Please design the outlet end of a gas purifier, 2,000 a year. Datum is the outer face, with depths measured inward. The body is a tube, 88.9 mm outside and 84.9 mm bore, ending at 1.2 mm. An outlet stub sits on the axis: 15.96 mm spigot, 7 mm long, 10.2 mm bore, with a 23 mm foot on the outer face, welded from the gas side. A sintered filter disc, 80 × 3 mm, lies with its outlet side at 10 mm. Gas leaves through the whole disc and must not bypass its rim. If the filter clogs, 10 bar presses it towards this cap, about 5 kN, and the sintered metal may break above 30 MPa in bending. Pressure drop matters, so use as much of the disc as you can. The same 10 bar acts on the cap itself. Keep the gas side free of tight crevices, and the tube joint helium-tight.

The filter needs backing almost everywhere and open space almost everywhere, so the cap carries narrow lands between gas channels. Three ring channels, 6 mm wide and 3 mm deep, run at mean radii of 17, 26 and 35 mm, with 3 mm lands between. A 6 mm wide cross joins them to a 22 mm central well. Over the well the disc bends at about 1.24 × (11/3)² = 17 MPa, and over a channel far less. The cross's four arms give 72 mm², close to the port's 82 mm².

It is turned from a 316L slug, with the channels milled at one width. The 7 mm web sees at most about 91 MPa beside the port hole. The seat is 79.92 mm, a light press on the disc, with a 0.5 mm lip to melt over its rim. A 1.2 mm rim and an 84.8 mm register feed the tube weld, and the 82 mm hub stands clear of the tube.

CAD program (build123d, mm):

```python
"""End cap."""

from build123d import *

BODY_D = 88.9
WALL = 2
BODY_BORE = BODY_D - 2 * WALL
EDGE = 0.3
CAP_EDGE_R = 0.8
CAP_RIM = 1.2  # this lip melts into the corner weld, which is blended flush
CAP_WEB = 7
REGISTER_D, REGISTER_L = BODY_BORE - 0.1, 1.2  # centres the cap and melts into the weld's root
CAP_HOLE = 16
HUB_D, HUB_ROOT_R = 82, 0.8  # stands well clear of the shell: no crevice
FILTER_D = 80
DISC_T = 3
DISC_PRESS = 0.08  # the seat is so much smaller, so that the seam is shut
LIP_H = 0.5  # the seat's edge as turned; it melts down flush onto the disc's rim as filler
SEAT_Z, WELL_D = 10, 22
CAP_H = SEAT_Z + DISC_T + LIP_H
CHANNELS, CHANNEL_W, LAND_W = 3, 6, 3  # rings under the filter, joined to the well by a cross
CHANNEL_RS = [(WELL_D - CHANNEL_W) / 2 + (k + 1) * (CHANNEL_W + LAND_W) for k in range(CHANNELS)]
ON_BASE = (Align.CENTER, Align.CENTER, Align.MIN)


def rim(part, d, z):
    """The round edge of diameter d at height z."""
    circles = part.edges().filter_by(GeomType.CIRCLE)
    return [e for e in circles if abs(2 * e.radius - d) < 0.01 and abs(e.arc_center.Z - z) < 0.01]


def turned_cap(disc_d):
    shoulder = CAP_RIM + REGISTER_L
    with BuildPart() as cap:
        Cylinder(BODY_D / 2, CAP_RIM, align=ON_BASE)
        Cylinder(REGISTER_D / 2, shoulder, align=ON_BASE)
        Cylinder(HUB_D / 2, CAP_H, align=ON_BASE)
        with Locations((0, 0, CAP_H)):  # port, well and disc seat
            CounterBoreHole(CAP_HOLE / 2, WELL_D / 2, CAP_H - CAP_WEB)
            Hole((disc_d - DISC_PRESS) / 2, CAP_H - SEAT_Z)
        fillet(rim(cap, BODY_D, 0), CAP_EDGE_R)
        fillet(rim(cap, HUB_D, shoulder), HUB_ROOT_R)
        chamfer(rim(cap, REGISTER_D, shoulder) + rim(cap, CAP_HOLE, 0), EDGE)
    return cap.part


with BuildPart() as cap:
    add(turned_cap(FILTER_D))
    with BuildSketch(Plane.XY.offset(CAP_WEB)):  # gas channels
        for r in reversed(CHANNEL_RS):
            Circle(r + CHANNEL_W / 2)
            Circle(r - CHANNEL_W / 2, mode=Mode.SUBTRACT)
        for angle in (0, 90):
            Rectangle(2 * CHANNEL_RS[-1], CHANNEL_W, rotation=angle)
    extrude(amount=SEAT_Z - CAP_WEB, mode=Mode.SUBTRACT)

result = cap.part
```
